The palm side of a battery-driven pipette's handle. Datum: its axis at the foot; parting at y = 0, rear at +y; millimetres.

- Front shell: 23.8 wide at the foot, 30.4 at z = 66, 32.8 at z = 104. Its tongue, 0.8 thick and 1.1 long, is set in by 1.1. Its bosses end at y = 0, with 1.9 screw holes at x = ±9.6, z = 31 and 97.
- Chassis wings and cap lugs, 2 thick, lie on these bosses and must be clamped. Unscrewing the head loads the wings with 300 N mm.
- Chassis neck: Ø15 from z = 0 to 1.5, wider above and below. Pushing tips on puts 45 N on this half.
- Cell: 20 wide, to y = 13.2, z = 48.5 to 80, its upright edges rounded by 1.8; its lowest 4.5 is only 18.5 wide and reaches y = 12. Leave 1 to swell.
- Eject key: 13 × 10 at z = 86.5, face at y = 18.1; the finger mustn't press it by accident.
- A cap closes the top, domed from z = 105.3; its hook, 15 wide, leaves at the rear, its 4 wide ears at the parting.
- Wiped with ethanol. 5,000 a year.

The shell has to fill the palm, so its section is a full, rounded one and swells to 19.6 mm behind the axis at z = 66 mm. That also leaves the cell its room to swell. The eject key's face lies under the skin, by about 1 mm at its lower edge and 0.2 mm at its upper one, so that a finger there rests mostly on the shell; this is to be tested.

Walls are 2 mm. A rebate along the seam takes the front shell's tongue, which keeps the two skins in line.

Four screw bosses stop 2 mm short of the parting and clamp the wings and lugs against the front bosses. The 300 N mm from the head then becomes 300 / 19.2 = 16 N at each lower boss. The screw heads sit deep, 8.6 mm behind the parting, so a 16 mm screw still reaches 7.4 mm into the front shell.

At the foot a floor, 1.4 mm thick at the parting and 1.3 mm at the rear, lies in the chassis's neck and carries the push on the tips.

PC-ABS is tough and needn't bear steam here. It is injection moulded and drawn straight to the rear.

The part in build123d (millimetres):

```python
"""Handle rear shell. Its foot is at z = 144 here, not at 0; what is done for side < 0 belongs to the front shell."""

import functools
import math
from build123d import *

DRAFT = 1
PILOT = 1.8
CLEAR = 2.4
SPOT_FACE = 4.6
LAP = 1.1
WAIST_D = 15
FLANGE_Z = 145.5
HANDLE = [(143, 11.9, 11.9, 11.9, 2), (152, 12, 12.8, 12.5, 2.2), (160, 12.2, 14.3, 13.7, 2.5), (170, 12.8, 16.4, 15.6, 2.8), (180, 13.7, 18, 17.4, 3),
          (190, 14.6, 18.8, 18.7, 3), (200, 15.1, 19, 19.4, 3), (210, 15.2, 19, 19.6, 3), (220, 15.1, 18.8, 19.4, 3), (228, 14.8, 18.5, 18.9, 2.9),
          (235, 14.6, 18.3, 18.3, 2.7), (240, 14.7, 18.7, 18.2, 2.5), (244, 15.3, 19.8, 18.7, 2.3), (248, 16.4, 20.8, 19.7, 2.2), (253, 18.2, 21.5, 21, 2.1)]
WALL, HANDLE_Z0, FOOT_R = 2, 144, 1
TOP_Z = 251.3
CROWN_FRONT = 38
CROWN_REAR = 70
HOOK_W = 15
HOOK_T = 3.4
EAR_W = 4
EAR_Z = 247
SHELL_SCREWS = [(x, z) for x in (-9.6, 9.6) for z in (175, 241)]  # they also clamp the chassis's wings and the cap's lugs
SHELL_SEAT, SHELL_PILOT, LUG_T, SEAM_Z0, SEAM_Z1 = 8.6, 10, 2, 147, 237
FASCIA_Z0 = 159
FASCIA_Z1 = 241.4
FASCIA_HALF = 11.9
FASCIA_EDGE = [(3.6, 162.2), (7.3, 171.2), (10.9, 189.4), (FASCIA_HALF, 207), (10.6, 224), (8, 233), (4.4, 239.3)]
RECESS = 1
KEY_RIM = 1.05
WINDOW_Z0, WINDOW_Z1, WINDOW_HALF = 181, 214, (7.6, 9.5, 9.5)  # half widths at the foot, middle and top
SOFT_KEY_Z0 = 218.2
EJECT_KEY_Z = 230.5
EJECT_KEY_W = 13
EJECT_KEY_H = 10
CASE_Y = 7.6
BOARD_T = 1.2
BOARD_Y = -CASE_Y - BOARD_T
PROP_Z = 229.4
DISPLAY_Y = -12.8
DISPLAY_Z = (WINDOW_Z0 + WINDOW_Z1) / 2
CUT, KEEP = Mode.SUBTRACT, Mode.INTERSECT


def across(y):
    """The sketch plane at depth y: X to the right, Z up, facing the front."""
    return Plane.XZ.offset(-y)


def peg(start, end, d0, d1=None):
    """A round boss or hole from start to end, tapering from d0 to d1."""
    way = Vector(end) - Vector(start)
    plane = Plane(start, z_dir=way)
    return Solid.make_cone(d0 / 2, d1 / 2, way.length, plane) if d1 else Solid.make_cylinder(d0 / 2, way.length, plane)


def rib(x, z, width, height, y0, y1, draft=DRAFT):
    """A block that is width x height at depth y0 and narrows toward y1."""
    with BuildPart() as block:
        with BuildSketch(across(y0)), Locations((x, z)):
            Rectangle(width, height)
        extrude(amount=y0 - y1, taper=draft)
    return block.part


def handle_section(row, side, inset, past):
    z, half, front, rear, n = row
    edges = []
    for s in (side,) if side else (-1, 1):
        a, b, lean = half - inset, (rear if s > 0 else front) - inset + past, math.tan(math.radians(1.5))
        turns = [k * math.pi / 12 for k in range(13)]
        reach = [(abs(math.cos(t)) ** n + abs(math.sin(t)) ** n) ** (-1 / n) for t in turns]
        points = [((a - lean * b * r * math.sin(t)) * r * math.cos(t), s * (b * r * math.sin(t) - past), z) for t, r in zip(turns, reach)]
        edges.append(Edge.make_spline(points, [Vector(-lean, s * way, 0) * b * math.pi / 12 for way in (1, -1)], parameters=list(range(13)), scale=False))
    return Wire(edges + [Edge.make_line(points[-1], points[0])] * abs(side))


@functools.cache
def handle_body(side, inset=0, past=0):
    """The handle's front or rear half (side 0: both), solid, with its skin set in by inset; it reaches past the parting by past."""
    return Solid.make_loft([handle_section(row, side, inset, past) for row in HANDLE])


def handle_room(side, inset=WALL):
    return handle_body(side, inset, 0.5)


def handle_seam(inset, y0, y1, end=0):
    """The handle's outline at the parting, set in by inset, from depth y0 to y1; end lengthens it along the seam."""
    with BuildPart() as plate:
        with BuildSketch(across(y0)):
            with BuildLine():
                left, right = (Spline([(s * (row[1] - inset), row[0]) for row in HANDLE]) for s in (-1, 1))
                for t in (0, 1):
                    Line(left @ t, right @ t)
            make_face()
            with Locations((0, (SEAM_Z0 + SEAM_Z1) / 2)):
                Rectangle(40, SEAM_Z1 - SEAM_Z0 + 2 * end, mode=KEEP)
        extrude(amount=y0 - y1)
    return plate.part


def crown(drop):
    """All that lies between the handle's foot and drop under the cap's top."""
    with BuildPart() as below:
        with BuildSketch(Plane.YZ):
            with BuildLine():
                ends = [(s * (r - drop) * math.sin(math.radians(50)), TOP_Z - r + (r - drop) * math.cos(math.radians(50))) for s, r in ((-1, CROWN_FRONT), (1, CROWN_REAR))]
                RadiusArc(ends[0], (0, TOP_Z - drop), CROWN_FRONT - drop)
                RadiusArc((0, TOP_Z - drop), ends[1], CROWN_REAR - drop)
                foot = [(y, HANDLE_Z0 + abs(y) * math.tan(math.radians(DRAFT))) for y in (ends[1][0], 0, ends[0][0])]
                Polyline(ends[1], *foot, ends[0])
            make_face()
        extrude(amount=25, both=True)
    return below.part


def oval(grow=0):
    """The fascia's outline, drawn out through the front."""
    mid, half = (FASCIA_Z0 + FASCIA_Z1) / 2, (FASCIA_Z1 - FASCIA_Z0) / 2
    points = [(0, FASCIA_Z0), *FASCIA_EDGE, (0, FASCIA_Z1), *[(-x, z) for x, z in FASCIA_EDGE[::-1]]]
    with BuildPart() as prism:
        with BuildSketch(across(-5)):
            with BuildLine():
                Spline([(x * (1 + grow / FASCIA_HALF), mid + (z - mid) * (1 + grow / half)) for x, z in points], periodic=True)
            make_face()
        extrude(amount=20)
    return prism.part


def window(grow=0):
    """The window's outline, drawn out through the front."""
    edge = [(x + grow, z) for x, z in zip(WINDOW_HALF, (WINDOW_Z0 - grow, DISPLAY_Z, WINDOW_Z1 + grow))]
    with BuildPart() as prism:
        with BuildSketch(across(-5)) as outline:
            with BuildLine():
                for s in (-1, 1):
                    ThreePointArc([(s * x, z) for x, z in edge])
                for x, z in edge[::2]:
                    Line((-x, z), (x, z))
            make_face()
            fillet(outline.vertices(), 1 + grow)
        extrude(amount=20)
    return prism.part


def key_opening(grow=0):
    return oval(grow - KEY_RIM) & rib(0, SOFT_KEY_Z0 + 15, 30, 30.6 + 2 * grow, 0, -30, 0)


def handle_counterbores():
    return [peg((x, SHELL_SEAT, z), (x, 22, z), SPOT_FACE, SPOT_FACE + 0.5) for x, z in SHELL_SCREWS]


def handle_mouths(side):
    """The openings for the nose, for the cap's ears and for the hook's root."""
    nose = peg((0, 0, HANDLE_Z0 - 2), (0, 0, FLANGE_Z + 1), WAIST_D + 0.1)
    mouths = [nose, rib(0, EAR_Z + 3, 40, 6.2, -side, side * (EAR_W / 2 + 0.1), 0)]
    return mouths + [rib(0, TOP_Z, HOOK_W + 0.6, 20, 10, 25, 0) - crown(HOOK_T + 0.1)] * (side > 0)


side = 1

with BuildPart(mode=Mode.PRIVATE) as room:
    add(handle_room(side))
    if side > 0:
        add(handle_seam(WALL / 2, -0.3, LAP + 0.2, 0.2))  # rebate
    add(rib(0, FLANGE_Z - 2, 30, 4, side * 13, -side, 0.5), mode=CUT)  # the floor lies in the nose's waist
    for x, z in SHELL_SCREWS:
        add(peg((x, LUG_T if side > 0 else 1, z), (x, side * 19, z), 4.3, 5), mode=CUT)
        if side > 0:
            add(peg((x, SHELL_SEAT - 1.4, z), (x, 19, z), 6.9, 7.4), mode=CUT)
    if side < 0:
        for z in (WINDOW_Z0 - 1.3, WINDOW_Z1 + 1.3):  # the display is bonded on these ribs
            add(rib(0, z, 30, 1.5, -19, DISPLAY_Y), mode=CUT)
        for s in (-1, 1):  # they back the board against the eject key
            add(rib(s * 11.6, PROP_Z, 4, 1.6, -16, BOARD_Y - 0.1), mode=CUT)
with BuildPart() as shell:
    add(handle_body(side))
    add(crown(WALL), mode=KEEP)
    fillet(shell.edges().sort_by(Axis.Z)[:2].sort_by(SortBy.LENGTH)[-1], FOOT_R)
    add([room.part, *handle_mouths(side)], mode=CUT)
    if side < 0:
        add([oval(0.1) - handle_room(side, RECESS), window(0.8), key_opening(0.6)], mode=CUT)
        add(handle_seam(WALL / 2 + 0.1, -0.3, LAP) - handle_seam(WALL - 0.1, -1, 2, 1))  # tongue
        add([peg((x, 0, z), (x, -SHELL_PILOT, z), PILOT + 0.1, PILOT - 0.2) for x, z in SHELL_SCREWS], mode=CUT)
    else:
        add(handle_counterbores() + [peg((x, 0, z), (x, SHELL_SEAT, z), CLEAR + 0.15, CLEAR - 0.1) for x, z in SHELL_SCREWS], mode=CUT)
        with BuildSketch(across(12)), Locations((0, EJECT_KEY_Z)):
            SlotOverall(EJECT_KEY_W + 0.5, EJECT_KEY_H + 0.5)
        extrude(amount=-10, mode=CUT)

result = shell.part
```
